Two fire hoses feed one pipe on a firefighting robot; this piece joins them. Datum: centre of the outlet face; x toward the hoses, y to the right, z up.

- Outlet: a flange with an 80 mm nose, 8 mm long, with an O-ring; four M6 on a 118 mm circle, at 0, 90, 180 and 270°.
- Hose mouths: centres at x 185, y ±63.4, facing 25° outward. Each takes an 80 x 8 mm non-return insert, then an adaptor's 80 x 8 mm nose; four M6 on 99 mm, at 45°.
- Relief valve: face at y 96, axis at x 49, bore 48, foot 86 mm square with its own O-ring; four M6 on 96 mm, at 45°.
- Drain cock G 1/4 below, at the lowest point. The deck is at z -103; the cock hangs 33 mm out.
- 39 L/s, through either hose alone; up to 9.5 bar.
- Wet, outdoors. 100 a year.

Trunk, both legs and the relief branch have their axes in one plane. I make that the parting plane, so a two-part sand mould and a single core give the whole passage. A356 casts tight and resists water; a pattern is cheap enough for 100 a year.

The passage is 74 mm, so one hose alone runs at 9.1 m/s. Walls are 7 mm, which 9.5 bar loads to only 5 MPa. A bulb of 52 mm radius joins the four pipes, with 4 mm fillets in the crotch and round the branch.

The mouths are close together. Round flanges of 132 mm, as on the trunk, would run into each other behind their faces. Squares of 112 mm hold the same screws in their corners and leave about 13 mm between them. Each mouth is bored 80 mm and 16.1 mm deep, so the adaptor's nose keeps the insert in with 0.1 mm to spare. The drain's boss points along the mould's pull, and its drilling breaks into the floor of the bulb.

The model, in CadQuery:

```python
"""Twin inlet."""

from math import cos, radians, sin, tan
import cadquery as cq

PIPE_D = 88
CORE_D = 74
PORT_D = 80
PORT_DEEP = 9
NOSE_L = 8
FLANGE_D = 132
FLANGE_T = 10
FLANGE_PCD = 118
DRAFT = tan(radians(1))
RELIEF_OUT, RELIEF_PIPE, RELIEF_CORE, RELIEF_SQUARE, RELIEF_T, RELIEF_PCD = 96, 62, 48, 88, 12, 96  # the relief valve's branch on the twin inlet
COCK_D = 13.157
COCK_DRILL = 11.8
COCK_THREAD = 12
COCK_BOSS = 22
INLET_COCK_OUT = 58
INLET_COCK_DEEP = 20
CHECK_T = 8
TRUNK, BRANCH, SPLAY, BULB_R, INLET_SQUARE, INLET_T, INLET_PCD = 49, 150, 25, 52, 112, 14, 99


def polar(r, angle):
    return r * cos(radians(angle)), r * sin(radians(angle))


def pipe(d, length, place):
    plane = cq.Plane(origin=(0, 0, 0), xDir=(0, -1, 0), normal=(1, 0, 0))
    return cq.Workplane(plane).circle(d / 2).extrude(length).val().moved(place)


def cast_flange(d, t, place, square=False):
    """A flange from x = 0 to t; its back has draft from the parting."""
    r = d / 2
    if square:
        side = r - DRAFT * r
        outline = (
            cq.Sketch()
            .polygon([(-r, 0), (-side, -r), (side, -r), (r, 0), (side, r), (-side, r), (-r, 0)])
            .vertices(">Y or <Y")
            .fillet(12)
        )
        flange = cq.Workplane("YZ").placeSketch(outline).extrude(40)
    else:
        flange = cq.Workplane("XY").circle(r).extrude(40).rotate((0, 0, 0), (0, 1, 0), 90)
    profile = (
        cq.Workplane("XZ", origin=(0, d, 0))
        .polyline([(0, -1.01 * r), (0, 1.01 * r), (t, 1.01 * r), (t + DRAFT * r, 0), (t, -1.01 * r)])
        .close()
        .extrude(2 * d)
    )
    return flange.intersect(profile).val().moved(place)


def blend(d, t, place):
    """The fillet between a pipe and the back of its flange."""
    r = d / 2
    return (
        cq.Workplane("XZ")
        .moveTo(r + 6.4, t - 0.4)
        .threePointArc((r + 1.6, t + 2.4), (r - 1.2, t + 8))
        .lineTo(0, t + 8)
        .lineTo(0, t - 0.4)
        .close()
        .revolve(360, (0, 0, 0), (0, 1, 0))
        .rotate((0, 0, 0), (0, 0, 1), 40)
        .rotate((0, 0, 0), (0, 1, 0), 90)
        .val()
        .moved(place)
    )


def port(place, deep=PORT_DEEP):
    r = PORT_D / 2
    return (
        cq.Workplane("XY")
        .polyline([(0, 0), (0, r + 0.8), (0.8, r), (deep, r), (deep, 0)])
        .close()
        .revolve(360, (0, 0, 0), (1, 0, 0))
        .val()
        .moved(place)
    )


def flange_holes(place, pcd, angles, d, deep):
    return (
        cq.Workplane("YZ")
        .pushPoints([polar(pcd / 2, a) for a in angles])
        .circle(d / 2)
        .extrude(deep)
        .val()
        .moved(place)
    )


MAIN = cq.Location((0, 0, 0))
BACK = cq.Location((0, 0, 0), (0, 0, 1), 180)  # looks into a pipe from its far end
INLETS = [
    cq.Location((TRUNK, 0, 0), (0, 0, 1), s * SPLAY) * cq.Location((BRANCH, 0, 0)) * BACK
    for s in (1, -1)
]
CROSS, SQUARE = (0, 90, 180, 270), (45, 135, 225, 315)
CAST_FILLET = 4
RELIEF = cq.Location((TRUNK, RELIEF_OUT, 0), (0, 0, 1), -90)
INLET_COCK = cq.Location((TRUNK, 0, -INLET_COCK_OUT), (1, 0, 0), 180)


def cock_boss(place, high):
    """A drain cock's boss, drawn along the pull."""
    return cq.Solid.makeCone(
        COCK_BOSS / 2 + 1.5 * DRAFT * high, COCK_BOSS / 2, high, cq.Vector(0, 0, -high)
    ).moved(place)


def forked(d, bulb, relief, past=0.0):
    start = cq.Location((-past, 0, 0))
    fork = (
        cq.Workplane("XY")
        .sphere(bulb)
        .rotate((0, 0, 0), (0, 1, 0), 90)
        .translate((TRUNK, 0, 0))
        .union(pipe(d, TRUNK + past, start))
    )
    for inlet in INLETS:
        fork = fork.union(pipe(d, BRANCH + past - 8, inlet * start))
    return fork.union(pipe(relief, RELIEF_OUT + past - 8, RELIEF * start))


def inlet_body():
    body = forked(PIPE_D, BULB_R, RELIEF_PIPE)
    neck = body.edges().filter(
        lambda e: e.geomType() == "CIRCLE"
        and abs(2 * e.radius() - RELIEF_PIPE) < 0.01
        and e.Center().y < BULB_R
    )
    # between the legs, round each, and round the branch
    body = (
        body.edges()
        .filter(lambda e: e.geomType() in ("ELLIPSE", "BSPLINE"))
        .add(neck)
        .fillet(CAST_FILLET)
    )
    r = COCK_BOSS / 2
    body = (
        body.union(cock_boss(INLET_COCK, 10))
        .edges(cq.selectors.BoxSelector((TRUNK - r, -r, -BULB_R), (TRUNK + r, r, -BULB_R + 2)))
        .fillet(CAST_FILLET)
    )
    body = body.union(cast_flange(FLANGE_D, FLANGE_T, MAIN))
    for inlet in INLETS:
        body = body.union(cast_flange(INLET_SQUARE, INLET_T, inlet, True))
    body = body.union(blend(PIPE_D, FLANGE_T, MAIN))
    for inlet in INLETS:
        body = body.union(blend(PIPE_D, INLET_T, inlet))
    return body.union(cast_flange(RELIEF_SQUARE, RELIEF_T, RELIEF, True)).union(
        blend(RELIEF_PIPE, RELIEF_T, RELIEF)
    )


CHECK_SEAT = NOSE_L + CHECK_T + 0.1

cock = cq.Workplane("XY", origin=(TRUNK, 0, -INLET_COCK_OUT))

inlet = (
    inlet_body()
    .cut(forked(CORE_D, BULB_R - (PIPE_D - CORE_D) / 2, RELIEF_CORE, 4))
    .cut(flange_holes(RELIEF, RELIEF_PCD, SQUARE, 6, 14))
    .cut(cock.circle(COCK_DRILL / 2).extrude(INLET_COCK_DEEP))
    .cut(cock.circle(COCK_D / 2).extrude(COCK_THREAD))
    .cut(port(MAIN))
    .cut(flange_holes(MAIN, FLANGE_PCD, CROSS, 6, 14))
)
for place in INLETS:
    inlet = inlet.cut(port(place, CHECK_SEAT)).cut(flange_holes(place, INLET_PCD, SQUARE, 6, 16))

result = inlet
```
